We need a roller carriage, 80 a year, that rides on an 80 x 80 mm beam. Datum: the beam's axis, at the carriage's middle; z points to the load, which may hang below.

The beam has 10 mm guide shafts at y ±35, z 20. Four grooved rollers, 35 mm across and 15.9 wide, run on them at x ±45, y ±55.65. Their M10 studs seat at z 30 and end at z 69, with 16 mm nuts 11.4 high. The two studs at +y are eccentric by 0.5 mm.

A nut driver, 25 x 20 mm, meets the carriage at z 50 with two M6 threads at x ±6.5. The load bolts on at z 70 with four M8 screws at (±50, ±25), located by a 6 mm dowel at x -28 and a diamond pin with an 8 mm shank at x 28. Wipers fix to both ends with M4 screws at y ±64, z 42. A switch flag takes two M4 screws at x ±10, z 8, on the +y side, 78 mm out.

Load: 1,440 N toward the beam or 410 N away from it, and 93 N m about x. Dusty air.

The carriage is a bridge over the beam, the same along its length, so it is extruded in 6063-T6 and sawn to 140 mm. The seats for studs and nut driver are then milled in one setting, because their heights relative to each other decide whether the screw runs free.

The bridge is 20 mm thick above the beam, from z 50 to 70, which gives the M8 threads their full depth. Over the rollers it is 40 mm thick, down to z 30, so the studs are held in long reamed holes. Pockets 24 mm wide and 13 deep sink the nuts below the load's face and leave room for a socket. The holes at +y are shifted by 0.5 mm to suit the eccentrics.

Skirts 4 mm thick reach down to z -3. They cover the rollers with 0.85 mm to spare, which falls to 0.35 mm at +y where an eccentric is turned fully outward, and carry the flag's threads.

The carriage clears the beam by 2 mm at the flanks and 10 mm on top. The width is 156 mm.

The part in build123d (millimetres):

```python
"""Carriage."""

import math
from typing import NamedTuple
from build123d import *

X, Y, Z = Vector(1, 0, 0), Vector(0, 1, 0), Vector(0, 0, 1)
BOTH = (-1, 1)
SUB = Mode.SUBTRACT
PITCH = {3: 0.5, 4: 0.7, 5: 0.8, 6: 1, 8: 1.25, 10: 1.5, 16: 2}
TAP_DRILL = {3: 2.5, 4: 3.3, 5: 4.2, 6: 5, 8: 6.8, 16: 14}
CLEARANCE = {3: 3.4, 4: 4.5, 5: 5.5, 6: 6.6, 8: 9}
COUNTERBORE = {4: 8, 5: 9.5, 6: 11, 8: 14}
SUNK_HEAD = 2.24
DRILL_POINT = 118
SIDE = 80
HALF = SIDE / 2
BEAM_R = 3
SHAFT_Y = 35
CAR_L, CAR_W, CAR_LOW, CAR_FACE, CAR_WEB, CAR_SHOULDER, CAR_SKIRT = 140, 156, -3, 70, 50, 30, 4
WIPER_T = 6
ROLLER_A = 20.65
ROLLER_X = 45
ECCENTRIC = 0.5
ROLLER_Y = SHAFT_Y + ROLLER_A
STUD_M, STUD_POCKET = 10, (24, 13)
DOWEL_D, DOWEL_L, DOWEL_X = 6, 20, 28
SHANK_D = 8
SHANK_L = 10
SHANK_SUNK = 0.5


class Drilling(NamedTuple):
    """A hole from its mouth; a thread has its major diameter."""

    at: Vector
    into: Vector
    d: float
    depth: float
    kind: str = "drill"
    blind: bool = False
    sink: float = 0
    counter: tuple = (0, 0)

    @property
    def drilled(self):
        """The depth of the full diameter that the drill leaves."""
        return self.depth + self.blind * {"tap": 3 * PITCH.get(self.d, 0), "ream": 1, "drill": 0}[self.kind]

    @property
    def drill(self):
        return {"tap": TAP_DRILL.get(self.d), "ream": self.d - (0.2 if self.d > 4 else 0.1), "drill": self.d}[self.kind]


def plain(points, into, d, depth, **more):
    return [Drilling(Vector(p), into, d, depth, **more) for p in points]


def clear(points, into, m, depth, sunk=False, counter=0):
    return plain(points, into, CLEARANCE[m], depth, sink=SUNK_HEAD * m * sunk, counter=(COUNTERBORE[m], counter) if counter else (0, 0))


def tapped(points, into, m, depth, blind=True):
    return plain(points, into, m, depth, kind="tap", blind=blind)


def pin_seats(reach, z, depth):
    """For a round dowel at -X, that deep, and a diamond pin at +X."""
    return [h for x, d, deep in ((-reach, DOWEL_D, depth), (reach, SHANK_D, SHANK_L + SHANK_SUNK)) for h in plain([(x, 0, z)], -Z, d, deep, kind="ream", blind=True)]


def facing(at, way, along=None):
    """The place at a point whose Z points that way."""
    return Plane(origin=at, x_dir=along, z_dir=way).location


def drill(holes):
    """Cuts the holes into the piece that is being built."""
    cutters = []
    for h in holes:
        r, low = h.d / 2, h.counter[1]
        mouth = [(h.sink / 2, 0), (r, h.sink / 2 - r)] if h.sink else [(h.counter[0] / 2, 0), (h.counter[0] / 2, low), (r, low)] if low else [(r, 0)]
        pilot = [(h.drill / 2, h.depth), (h.drill / 2, h.drilled)] if h.drilled > h.depth else []
        tip = h.drilled + h.blind * h.drill / 2 / math.tan(math.radians(DRILL_POINT / 2))
        side = Face(Wire.make_polygon([(u, 0, v) for u, v in [(0, 0), *mouth, (r, h.depth), *pilot, (0, tip)]]))
        cutters.append(Solid.revolve(side, 360, Axis.Z).moved(facing(h.at, h.into)))
    add(cutters, mode=SUB)


def carriage_section(stock=0):
    """The stock stands on the seats of studs and nut driver, which are milled in one setting."""
    edge, skirt, inner = CAR_W / 2, CAR_W / 2 - CAR_SKIRT, HALF + 2
    flank = [(edge, CAR_FACE), (edge, 40), (edge - 3, 40), (edge - 3, 35), (edge, 35), (edge, CAR_LOW), (skirt, CAR_LOW), (skirt, CAR_SHOULDER), (inner, CAR_SHOULDER), (inner, CAR_WEB)]
    with BuildSketch() as section:
        Polygon(*reversed(flank), *[(-u, v) for u, v in flank], align=None)
        fillet(section.vertices().group_by(Axis.Y)[-1], BEAM_R)
        if stock:
            with Locations((-ROLLER_Y, CAR_SHOULDER), (0, CAR_WEB), (ROLLER_Y, CAR_SHOULDER)):
                Rectangle(STUD_POCKET[0], 2 * stock)
    return section.sketch


def grid(us, vs):
    return [(u, v) for u in us for v in vs]


def pair(size):
    return -size, size


DRIVER_SCREWS = clear([(x, 0, CAR_FACE) for x in pair(6.5)], -Z, 6, CAR_FACE - CAR_WEB, counter=9)
ROLLERS = grid(pair(ROLLER_X), pair(ROLLER_Y))
STUD_HOLES = plain([(x + ECCENTRIC * (y > 0), y, CAR_FACE) for x, y in ROLLERS], -Z, STUD_M, CAR_FACE - CAR_SHOULDER, kind="ream", counter=STUD_POCKET)
CAR_BOLTS = grid(pair(50), pair(25))
CAR_THREADS = tapped([(x, y, CAR_FACE) for x, y in CAR_BOLTS], -Z, 8, CAR_FACE - CAR_WEB, blind=False)
CAR_DOWELS = pin_seats(DOWEL_X, CAR_FACE, DOWEL_L / 2)
WIPER_SCREWS = clear([(WIPER_T, y, 42) for y in pair(64)], -X, 4, WIPER_T)
WIPER_THREADS = [h for side in BOTH for h in tapped([(side * CAR_L / 2, w.at.Y, w.at.Z) for w in WIPER_SCREWS], -side * X, 4, 8)]
SCAN_FLAG_Z = 8
FLAG_THREADS = tapped([(x, CAR_W / 2, SCAN_FLAG_Z) for x in pair(10)], -Y, 4, CAR_SKIRT, blind=False)

with BuildPart() as carriage:
    extrude(Plane.YZ * carriage_section(), CAR_L / 2, both=True)
    drill(STUD_HOLES + CAR_THREADS + CAR_DOWELS + DRIVER_SCREWS + WIPER_THREADS + FLAG_THREADS)

result = carriage.part
```
